- Holds a stepper motor on a flat aluminium plate and lets it slide to slacken or tighten a belt.
- Datum: the motor shaft's axis at its working position; the belt runs toward +x.
- Motor, on top, shaft down: 42.3 square, four M3 threads on 31 x 31, 4.5 deep, with a centring boss 22 across and 2 high.
- A 16 mm pulley on the shaft passes down through.
- Plate below: four M4 threads at x = ±12, y = ±27.5. The M4 screws come from above on 9 mm washers. The faces slide on each other, so nothing may stand out below.
- Travel: 3.5 toward the belt, to pass it over a flange, and 2.5 away from it.
- Load: 86 N belt pull and 0.55 N m, reversing.
- Oil mist. 800 needed each year.

The plate has to stay flat underneath while it holds a motor on top. I cut it by laser from 3 mm steel, 42 x 66 mm, and zinc plate it.

The motor is fixed from below with countersunk M3 screws, so the underside slides freely. The countersinks take 1.75 mm and leave 1.25 mm under the heads; thinner sheet would leave little. Steel also bears the clamping washers well.

A 22.2 mm hole centres the motor's boss and lets the pulley through. Four slots, 4.5 mm wide with 6 mm between end centres, give the travel. They are shifted 0.5 mm from the shaft's axis, because the plate moves farther toward the belt than away from it.

The plate is longer than the motor across the belt, so the M4 washers clear the motor's sides by 1.9 mm and the screws can be reached from above.

The model, in FreeCAD:

```python
"""Motor plate. Motor on top, belt toward +x; drawn back in its slots, it tensions the belt."""

import FreeCAD as App
import Part
from FreeCAD import Vector

SIDES = (-1, 1)
CLEAR = {3: 3.4, 4: 4.5, 5: 5.5, 6: 6.6}
MOTOR_CSK = 6.9
MOTOR_PLATE_T = 3
MOTOR_HOLES = 31
MOTOR_PILOT = 22
MOTOR_PLATE_L, MOTOR_PLATE_W, MOTOR_SLOTS = 42, 66, (24, 55)
SLACK, TAKE_UP = 3.5, 2.5  # the motor slides forward to let the belt over the idler's flange (which takes 2.5), and back to tension it
MOTOR_SLIDE, SLIDE_MID = SLACK + TAKE_UP, (SLACK - TAKE_UP) / 2


def grid(a, b, x=0, y=0):
    return [(x + i * a / 2, y + j * b / 2) for i in SIDES for j in SIDES]


def slot(x, y, length, width, height):
    """A slot along x, length between its end centres, standing on z = 0."""
    l, r = length / 2, width / 2
    a, b = Vector(x - l, y - r, 0), Vector(x + l, y - r, 0)
    c, d = Vector(x + l, y + r, 0), Vector(x - l, y + r, 0)
    wire = Part.Wire([
        Part.LineSegment(a, b).toShape(),
        Part.Arc(b, Vector(x + l + r, y, 0), c).toShape(),
        Part.LineSegment(c, d).toShape(),
        Part.Arc(d, Vector(x - l - r, y, 0), a).toShape(),
    ])
    return Part.Face(wire).extrude(Vector(0, 0, height))


plate = Part.makeBox(MOTOR_PLATE_L, MOTOR_PLATE_W, MOTOR_PLATE_T,
                     Vector(-MOTOR_PLATE_L / 2, -MOTOR_PLATE_W / 2, 0))
corners = [e for e in plate.Edges if e.BoundBox.ZLength > MOTOR_PLATE_T / 2]
plate = plate.makeFillet(3, corners)
plate = plate.cut(Part.makeCylinder(MOTOR_PILOT / 2 + 0.1, MOTOR_PLATE_T))
for x, y in grid(*MOTOR_SLOTS, -SLIDE_MID):
    plate = plate.cut(slot(x, y, MOTOR_SLIDE, CLEAR[4], MOTOR_PLATE_T))

# 90 degree countersinks, open at the underside
sink_depth = (MOTOR_CSK - CLEAR[3]) / 2
for x, y in grid(MOTOR_HOLES, MOTOR_HOLES):
    plate = plate.cut(Part.makeCylinder(CLEAR[3] / 2, MOTOR_PLATE_T, Vector(x, y, 0)))
    plate = plate.cut(Part.makeCone(MOTOR_CSK / 2, CLEAR[3] / 2, sink_depth, Vector(x, y, 0)))

result = plate
Part.show(result)
```
